Six TO-220 transistors, 10 mm wide and losing 2 W each, stand in a row on a power board and need cooling by air blown along the row at up to 50 °C; their bare tabs are also the terminal for 110 A rms, which must pass from the board's copper to an M6 cable lug above them. Let the tabs' backs be x = 0, the middle of the row y = 0 and the board's top z = 0: the tab holes, for M3, are at z 20 and 11.5 apart, the board has M4 screws at x 7, y -23, 0 and 23, and a nylon post 20 high, with an M4 stud 8 long, stands on the part at x 7, y -12 on one of a unit's two and y 12 on the other, to carry another board at z 93. Other live metal begins at y -39 and 41, x may reach 45, and 6,000 are needed a year.

The part has to conduct heat and current alike, so I make it a live piece of 6063-T6, extruded with its fins along the air flow, sawn to 70 mm, tapped and tinned. The row is 5 × 11.5 + 10 = 67.5 mm long, which leaves 4 mm at one end and 6 at the other to the next live metal.

The post fixes the height at 73 mm. The spine is 6 mm thick, and the M3 holes run through it into a gap between fins. At top and bottom it thickens to 14 mm, which gives room for M4 threads 9.5 deep and an M6 thread 14 deep for the lug. A thread for the post lies 12 mm to each side of the lug's, so one part serves both places and the threads do not meet.

Thirteen fins reach x = 38 and taper, all but the top one from 1.9 to 1.1 mm, which suits the die. They offer about 0.052 m². At an assumed 20 W/m²K, 12 W warms the sink by 12 / (20 × 0.052) = 12 K, still to be tested. The lowest fin stays 5.3 mm above the board.

The part in CadQuery (millimetres):

```python
"""Phase heat sink."""

import cadquery as cq

SINK_W, SINK_SPINE, SINK_BOSS = 38, 6, 14
FIN_T, FIN_PITCH, FINS, FIN_TAPER, FIN_ROOT_R = 1.5, 5.5, 13, 0.8, 1  # a fin is thicker at its root than at its tip by the taper
SINK_H, SINK_BOSS_H = FINS * FIN_PITCH + FIN_T, 2 * FIN_PITCH + FIN_T
BANK, FET_PITCH, FET_HOLE_Z = 6, 11.5, 20
SENSOR_Z = FET_HOLE_Z + 5 * FIN_PITCH
SHORT_SINK_L = 70
SINK_SCREW_PITCH = 23
POST_OFF = 12
LUG_Z = SINK_H - SINK_BOSS_H / 2
TO_LEFT = cq.Workplane("ZY")
TO_WALL = cq.Workplane("YX")
TO_TOP = cq.Workplane("XY", origin=(0, 0, SINK_H))

FET_YS = [(i - (BANK - 1) / 2) * FET_PITCH for i in range(BANK)]
SINK_SCREW_YS = (-SINK_SCREW_PITCH, 0, SINK_SCREW_PITCH)
TAP_DEPTH = {4: 9.5, 6: 14}
PHASE_SINK = (SHORT_SINK_L, FET_YS, [0], (-POST_OFF, POST_OFF), [0])


def sink_outline():
    """The corners (x, z) of the profile, whose fins taper toward their tips."""
    corners, gap = [(0, 0), (SINK_BOSS, 0)], FIN_PITCH - FIN_T
    mouth, foot = gap / 2 + FIN_TAPER / 4, gap / 2 - FIN_TAPER / 4
    for k in range(FINS):
        z = FIN_T + gap / 2 + k * FIN_PITCH
        root = SINK_SPINE if SINK_BOSS_H < z < SINK_H - SINK_BOSS_H else SINK_BOSS
        groove = [(SINK_W, z - mouth), (root, z - foot), (root, z + foot), (SINK_W, z + mouth)]
        corners += groove if k else groove[2:]
    return corners + [(SINK_W, SINK_H), (0, SINK_H)]


def heat_sink(length, fets, banks, posts=(), lugs=(), bolts=(), sensors=()):
    """A length of the one profile, tapped along y for banks of MOSFETs, for posts and bolts on top and for lugs and thermistors on its flat face."""
    sink = (
        cq.Workplane("XZ", origin=(0, length / 2, 0))
        .polyline(sink_outline())
        .close()
        .extrude(length)
        .edges(cq.selectors.BoxSelector((1, -1, 1), (SINK_W - 1, 1, SINK_H - 1)))
        .fillet(FIN_ROOT_R)
    )
    sink = (
        sink.copyWorkplane(TO_LEFT)
        .pushPoints([(FET_HOLE_Z, bank + y) for bank in banks for y in fets] + [(SENSOR_Z, y) for y in sensors])
        .hole(3, SINK_SPINE + FIN_ROOT_R)
        .copyWorkplane(TO_WALL)
        .pushPoints([(bank + y, SINK_BOSS / 2) for bank in banks for y in SINK_SCREW_YS])
        .hole(4, TAP_DEPTH[4])
    )
    for y in posts:
        sink = sink.copyWorkplane(TO_TOP).pushPoints([(SINK_BOSS / 2, y)]).hole(4, TAP_DEPTH[4])
    for y in lugs:
        sink = sink.copyWorkplane(TO_LEFT).pushPoints([(LUG_Z, y)]).hole(6, TAP_DEPTH[6])
    for y in bolts:
        sink = sink.copyWorkplane(TO_TOP).pushPoints([(SINK_BOSS / 2, y)]).hole(6, TAP_DEPTH[6])
    return sink


result = heat_sink(*PHASE_SINK)
```
